A drone's compass, 19 x 19 x 6 mm, sits out in the left wing, away from the motor's currents, and goes in from below through a 36 mm round hole in the 0.6 mm lower skin, 804 mm left of the centre line and 721 mm behind the nose; a part must close this hole and carry the compass with its base 0.5 mm above the skin's inside. The skin there belongs to a section with a chord of 332 mm from y = 590, NACA four-digit thickness of 11%, camber 0.12s(1-s)(0.8-s), 3.9° incidence and its quarter chord at z = -2.6, counted up from the fuselage's axis; it falls 7.4 mm and loses 0.28° of incidence per 100 mm outboard, its leading edge is swept 24.6° and its trailing edge 15.3°. It meets rain and an airstream of up to 30 m/s, must come off for service and must not disturb the compass; 120 a year.

Nothing magnetic may sit near the compass, so the cover is plastic and held by tape instead of screws. PA12 printed from powder follows the wing's curved underside without a tool.

The plate is 1.6 mm thick and lies 0.2 mm off the skin, which leaves room for the tape. In plan it is a parallelogram of 74 x 83 mm with its shorter sides along the leading edge's sweep. At least 17 mm of plate surrounds the hole for the tape to hold on.

A round pad, 28 mm across, rises through the hole to 0.5 mm above the skin's inside. The compass measures 27 mm over its corners, so it stands fully on the pad. There is 4 mm of room round the pad, enough to shift the cover into line before it sticks.

CAD program (CadQuery, mm):

```python
"""Compass cover."""

import math
import cadquery as cq

HALF_SPAN = 1500
PANEL_ROOT = 243
ROOT_LE, ROOT_TE = 333, 768
LE_SWEEP, TE_SWEEP = 24.6, 15.3
WING_Z, DROOP, DROOP_STRAIGHT = 26, 100, 0.35  # quarter chord at the root; fall to the tip, and the share of it that is plain anhedral
INCIDENCE, WASHOUT = 5.5, 3.5
THICKNESS, CAMBER, REFLEX_FROM = 0.11, 0.12, 0.8  # reflexed section
SKIN = 0.6
SKIN_SEAM = 0.05
COVER_T = 1.6
COMPASS_AT = (804, 721)
COMPASS_SIDES = (74, 83)
COMPASS_SKEW = 132
COWL_GAP = 0.2
LOWER = -1


def tan(degrees):
    return math.tan(math.radians(degrees))


def polar(radius, degrees):
    return radius * math.cos(math.radians(degrees)), radius * math.sin(math.radians(degrees))


def steps(start, end, count):
    return [start + (end - start) * k / count for k in range(count + 1)]


def smooth(points):
    return cq.Edge.makeSpline(points, parameters=steps(0, 1, len(points) - 1))


def between(one, other):
    """The closed outline between two rows of points that run the same way."""
    return cq.Wire.assembleEdges(
        [smooth(one), cq.Edge.makeLine(one[-1], other[-1]), smooth(other[::-1]), cq.Edge.makeLine(other[0], one[0])]
    )


def leading_edge(x):
    return ROOT_LE + (x - PANEL_ROOT) * tan(LE_SWEEP)


def trailing_edge(x):
    return ROOT_TE + (x - PANEL_ROOT) * tan(TE_SWEEP)


def chord_y(x, share):
    return leading_edge(x) + share * (trailing_edge(x) - leading_edge(x))


def core_z(x, y, face):
    """Height of the inside of the upper or lower skin; face 0 is the camber line."""
    chord = trailing_edge(x) - leading_edge(x)
    s = min(max((y - leading_edge(x)) / chord, 0), 1)
    out = (x - PANEL_ROOT) / (HALF_SPAN - PANEL_ROOT)
    fall = DROOP * out * (DROOP_STRAIGHT + (1 - DROOP_STRAIGHT) * out)
    half = 5 * THICKNESS * (0.2969 * math.sqrt(s) - 0.126 * s - 0.3516 * s**2 + 0.2843 * s**3 - 0.1036 * s**4)  # NACA four-digit thickness
    camber = CAMBER * s * (1 - s) * (REFLEX_FROM - s)
    return WING_Z - fall + chord * (camber + face * half - (s - 0.25) * tan(INCIDENCE - WASHOUT * out)) + face * SKIN_SEAM


def skin_point(x, share, face, lift=0):
    """A point that stands lift outside the inside of a skin; the trailing edge is cut upright."""
    before, here, after = (
        cq.Vector(x, chord_y(x, s), core_z(x, chord_y(x, s), face))
        for s in (max(share - 1e-6, 0), share, min(share + 1e-6, 1))
    )
    along = (after - before).normalized()
    return here + cq.Vector(0, -along.z * (1 - share), along.y) * (face * lift)


def skin_line(x, face, lift=0, shares=(0, 1)):
    return [skin_point(x, t * t, face, lift) for t in steps(math.sqrt(shares[0]), math.sqrt(shares[1]), 14)]


def wing_layer(face, lifts, span, shares=(0, 1)):
    return cq.Solid.makeLoft([between(*(skin_line(x, face, lift, shares) for lift in lifts)) for x in steps(*span, 6)])


def skin_plane(x, y):
    """The tangent plane on the inside of the lower skin; its z points into the wing."""
    rise_x, rise_y = (core_z(x + dx, y + dy, LOWER) - core_z(x, y, LOWER) for dx, dy in ((1, 0), (0, 1)))
    return cq.Plane(origin=(x, y, core_z(x, y, LOWER)), xDir=(1, 0, rise_x), normal=(-rise_x, -rise_y, 1))


def underside_cover(plan, pad, wall):
    """A plate taped over an opening in the wing's underside, with a pad that enters it."""
    upright = plan.extrude(200, both=True)
    box, under = upright.val().BoundingBox(), wall + COWL_GAP
    layer = wing_layer(LOWER, (under, under + COVER_T), (box.xmin - 10, box.xmax + 10), (0.02, 0.98))
    boss = (
        cq.Workplane(skin_plane(box.center.x, box.center.y))
        .workplane(offset=-under - 0.7)
        .circle(pad / 2)
        .extrude(under + 1.2)
    )
    return cq.Workplane(obj=layer).intersect(upright).union(boss)


along, across = (cq.Vector(*polar(side / 2, angle)) for side, angle in zip(COMPASS_SIDES, (LE_SWEEP, COMPASS_SKEW)))
corners = [cq.Vector(*COMPASS_AT) + along * a + across * b for a, b in ((-1, -1), (1, -1), (1, 1), (-1, 1))]
plan = cq.Workplane("XY").polyline([(p.x, p.y) for p in corners]).close()

result = underside_cover(plan, 28, SKIN).mirror("YZ")
```
